We need the member that joins the two legs of a wheeled stand and carries its post. Take the rear plane of the base, on the centre line, as datum. The legs' inner faces are 75 mm high and upright. They are 390 mm apart at the datum and 426.7 mm apart 80 mm in front of it, and between those points they bow gently away from you, at 1,947.5 mm radius.

The post is a hollow section, 40 mm wide and 80 mm deep, closed at its top. It stands on your top face, in the middle, with its back in the datum plane. Your top face must be level with the legs' tops. The post brings down a 40 kg column hanging 210 mm ahead of the post's centre, a moment of 82 N m. Buffer spills and ethanol wipes are routine. 100 a year.

The load twists this bar, so I want a closed section. An 80 × 75 mm box matches the post's depth and the legs' height, so all the faces weld flush. Each leg takes half the moment: 41,000/(2 × 77 × 72 × 3) = 1.2 MPa of shear in a 3 mm wall. Strength is no issue; 3 mm is there to weld well.

It is 316L for the salt buffers, sawn from box section ordered in that size. The ends are cut straight, at about 13°, giving 426.7 mm along the front and 390 mm along the back. The legs bow away by only 0.4 mm over that width, which the weld fills, so a curved cut isn't worth making.

Once welded, both this hollow and the post's would be sealed, and hot gas would blow through the last seam. A 4 mm hole through the top and bottom walls, in the middle, links the post to the bar and the bar to the air below.

The model, in OpenSCAD:

```openscad
// Crossbar. The origin is the bar's centre, 40 mm in front of the datum plane
// and 37.5 mm below the top face; the front faces -Y.
// LEG_X, LEG_Y and leg_inner_x() are reckoned from the datum instead.

$fn = 96;

WALL = 3;
CORNER_R = 3;
CAP_T = 3.04;
BREATHER_D = 4;
BASE_H = 75;
BASE_W = 618;
CROSS_W = 80;
LEG_W = 55;
LEG_R = 1975;
LEG_SWEEP = 15.7;
LEG_SPLAY = 6;
LEG_MITRE = LEG_SPLAY + LEG_SWEEP / 2;
// centre of the bow
LEG_X = BASE_W / 2 - LEG_W / 2 - LEG_R;
LEG_Y = -CAP_T - LEG_R * sin(LEG_MITRE);

function leg_inner_x(y) = LEG_X + sqrt(pow(LEG_R - LEG_W / 2, 2) - pow(y - LEG_Y, 2));

CROSS_REAR = leg_inner_x(0);
CROSS_FRONT = leg_inner_x(-CROSS_W);
eps = 1;

module box_section(w, h) {
    difference() {
        offset(r = CORNER_R)
            square([w - 2 * CORNER_R, h - 2 * CORNER_R], center = true);
        square([w - 2 * WALL, h - 2 * WALL], center = true);
    }
}

difference() {
    intersection() {
        rotate([90, 0, 90])
            linear_extrude(height = 2 * (CROSS_FRONT + eps), center = true)
                box_section(CROSS_W, BASE_H);
        linear_extrude(height = 2 * BASE_H, center = true)
            polygon([
                [-CROSS_FRONT, -CROSS_W / 2],
                [CROSS_FRONT, -CROSS_W / 2],
                [CROSS_REAR, CROSS_W / 2],
                [-CROSS_REAR, CROSS_W / 2]
            ]);
    }
    // vents crossbar and post for welding
    cylinder(h = BASE_H + 2 * eps, d = BREATHER_D, center = true);
}
```
